Wanted: the lower half of a case for a drone's belly camera, 60,000 a year. Datum: centreline x = 0, lens toward −y, ground z = 0.

- The upper half meets it at z 12.3: 27 x 58 mm, y −36 to 22, walls 1 mm. Its four screw posts, 3 mm across, come down to z 7 at (±9.7, −31.5) and (±9.7, 18), for 1.4 x 5 mm screws from below. Its front wall is cut away over x ±7.7 up to z 15, where two cheeks of its own close the trunnions' bores from above.
- Circuit board: 1 mm thick, top face at z 12.3, 24 mm wide from y −24.6 to 15, then 15.8 mm wide to y 21.8. It has screw holes at (±9.8, 10) for 1.4 x 5 mm screws.
- The lens head turns on 3 mm trunnions about y −32, z 15, from level to 30 degrees down. Rubber rings on it press outward at x ±6.55. It drops in from above.
- When level, two fingers on the head, x 3.5 to 5.1 each side, must be stopped at z 11.5, behind y −27. The image sensor's flexible strip, 6 mm wide, leaves the head between them and runs back under the circuit board.
- Stay above z 5 for landings on grass.

The head and the board both drop in from above, so all supports rise from the floor and the ABS moulding draws straight. The floor's underside is at z 6, and the walls are 1 mm.

Two cheeks, 1.1 mm thick, rise to the trunnions' axis at z 15 and carry the lower half of each 3.2 mm bore. Chamfers at their tops let the rubber rings slip in and be squeezed. The front wall is open between the cheeks down to z 7.1, so the lens can swing down.

Behind the cheeks stand two ribs whose tops, at z 11.5, catch the head's fingers when the lens is level. The gap between the ribs stays free.

The board rests at z 11.3 on two bosses with 1.1 mm pilots, on two ledges near its front, and in a notch in the rear wall that supports its narrow end. The floor has 1.7 mm clearance holes for the case screws. Two guide ribs stand above the seam and centre the upper half as it closes.

CAD program (CadQuery, mm):

```python
"""Camera tub."""

import math
import cadquery as cq

WALL = 1.0
DRAFT = 1.0
BELLY = 20.5
PAD_T = 1.5
CASE_W, CASE_FRONT, CASE_BACK, CASE_R = 27, -36, 22, 3
CASE_BOTTOM, CASE_SEAM = 6, 12.3
CASE_TOP, CASE_SILL = BELLY - PAD_T, CASE_BOTTOM + WALL + 0.1  # the sill lies under the lens
PIVOT_Y, PIVOT_Z, TILT = -32, 15, 30
CASE_SCREW_X, CASE_SCREW_Y = 9.7, (-31.5, 18)
HEAD_W = 10.6
TRUNNION_D = 3
SQUEEZED = 1.25
CHEEK, CHEEK_T, CHEEK_BACK, CHEEK_LEAD = HEAD_W / 2 + SQUEEZED, 1.1, PIVOT_Y + 5, 0.35
TAIL_L, TAIL_W, TAIL_T = 6.8, 1.6, 3  # the head's two stop fingers, between which the sensor's strip passes
TAIL_TOP = (CASE_TOP - WALL - PIVOT_Z - TAIL_L * math.sin(math.radians(TILT))) / math.cos(math.radians(TILT))
CAM_T, CAM_FRONT, CAM_BACK = 1, -24.6, CASE_BACK - 0.2
CAM_OUTLINE = [(12, CAM_FRONT, 1), (12, 15, 1), (7.9, 15, 1), (7.9, CAM_BACK, 0.5)]
CAM_HOLE = (9.8, 10)
SMALL = (1.4, 5)
PILOT, CLEAR, BOSS = {SMALL: 1.1}, {SMALL: 1.7}, {SMALL: 3}


def slope(degrees):
    return math.tan(math.radians(degrees))


def drafted(x0, x1, y0, y1, z0, z1, draft):
    """A prism that has the outline at z0 and narrows toward z1."""
    w, h, narrowing = x1 - x0, y1 - y0, 2 * abs(z1 - z0) * slope(draft)
    return (
        cq.Workplane("XY", origin=((x0 + x1) / 2, (y0 + y1) / 2, z0))
        .rect(w, h)
        .workplane(offset=z1 - z0)
        .rect(w - narrowing, h - narrowing)
        .loft(ruled=True)
    )


def post(x, y, d, z0, z1, draft=0.6):
    """A round boss that is d across at z0 and grows toward z1."""
    height = abs(z1 - z0)
    return cq.Workplane(
        obj=cq.Solid.makeCone(
            d / 2, d / 2 + height * slope(draft), height, cq.Vector(x, y, z0), cq.Vector(0, 0, z1 - z0)
        )
    )


def case_body(depth):
    """The lower half of the camera's case from its seam, or what lies depth inside it."""
    w, h, r = CASE_W - 2 * depth, CASE_BACK - CASE_FRONT - 2 * depth, CASE_R - depth
    height = CASE_SEAM - CASE_BOTTOM - depth
    inset = height * slope(DRAFT)
    seam = cq.Sketch().rect(w, h).vertices().fillet(r)
    bottom = cq.Sketch().rect(w - 2 * inset, h - 2 * inset).vertices().fillet(r - inset)
    return (
        cq.Workplane("XY", origin=(0, (CASE_FRONT + CASE_BACK) / 2, CASE_SEAM))
        .placeSketch(seam, bottom.moved(cq.Location(cq.Vector(0, 0, -height))))
        .loft(ruled=True)
        .edges("<Z")
        .fillet(1.6 - depth)
    )


def pivot_room():
    """The trunnions' bore, and the chamfers at the cheeks' split that lead the rubber rings in."""
    reach, lead = CHEEK + CHEEK_T + 0.3, 3 * CHEEK_LEAD
    half = [(CHEEK - CHEEK_LEAD, PIVOT_Z - 2 * lead), (CHEEK + CHEEK_LEAD, PIVOT_Z), (CHEEK - CHEEK_LEAD, PIVOT_Z + 2 * lead)]
    chamfers = (
        cq.Workplane("XZ", origin=(0, PIVOT_Y, 0))
        .polyline(half + [(-x, z) for x, z in reversed(half)])
        .close()
        .extrude(CHEEK_BACK - PIVOT_Y - 0.5, both=True)
    )
    bore = (
        cq.Workplane("YZ", origin=(-reach, PIVOT_Y, PIVOT_Z))
        .circle(TRUNNION_D / 2 + 0.1)
        .extrude(2 * reach)
    )
    return bore, chamfers


CASE_SCREWS = [(side * CASE_SCREW_X, y) for y in CASE_SCREW_Y for side in (1, -1)]


def board_notch():
    """In the tub's back wall, where the board's narrow end rests."""
    half = CAM_OUTLINE[-1][0] + 0.3
    return drafted(-half, half, CASE_BACK - 2, CASE_BACK + 2, CASE_SEAM + 1, CASE_SEAM - CAM_T, 3)


floor, board = CASE_BOTTOM + 0.5, CASE_SEAM - CAM_T

# the wall that carries the lens head, from its axis to the case's wall
cheek = drafted(CHEEK, CHEEK + CHEEK_T, CASE_FRONT + 0.3, CHEEK_BACK, PIVOT_Z, floor, -0.5)

# stop ribs under the lens head's fingers, ledges and bosses for the board, guide ribs for the lid
stop = drafted(
    HEAD_W / 2 - TAIL_W - 0.2, CHEEK + CHEEK_T, CHEEK_BACK, CHEEK_BACK + 1.2, PIVOT_Z + TAIL_TOP - TAIL_T, floor, -0.5
)
ledge = drafted(CASE_W / 2 - 3.5, CASE_W / 2 - 0.7, -21, -20, board, floor + 0.4, -0.5)
lid_room = CASE_W / 2 - WALL - 0.1
lid_wall = (
    cq.Workplane("XY", origin=(0, -20, CASE_SEAM))
    .box(40, 40, 20 - CASE_SEAM, centered=(True, True, False))
    .cut(drafted(-lid_room, lid_room, -41, 1, CASE_SEAM, 20, 8))
)
guide = drafted(CASE_W / 2 - 2.2, CASE_W / 2 - 0.7, -27.4, -26.3, CASE_SEAM + 1.2, floor + 0.4, -0.5).cut(lid_wall)
boss = post(*CAM_HOLE, BOSS[SMALL], board, floor)

part = case_body(0).cut(case_body(WALL))
for feature in (cheek, stop, ledge, guide, boss):
    part = part.union(feature).union(feature.mirror("YZ"))

pilots = (
    cq.Workplane("XY", origin=(0, 0, board))
    .pushPoints([CAM_HOLE, (-CAM_HOLE[0], CAM_HOLE[1])])
    .circle(PILOT[SMALL] / 2)
    .extrude(-4.5)
)
screw_holes = cq.Workplane("XY").pushPoints(CASE_SCREWS).circle(CLEAR[SMALL] / 2).extrude(floor + 1)
lens_opening = drafted(-CHEEK, CHEEK, CASE_FRONT - 1, CASE_FRONT + 2, PIVOT_Z, CASE_SILL, 0.5)
for room in (pilots, screw_holes, lens_opening, *pivot_room(), board_notch()):
    part = part.cut(room)

result = part
```
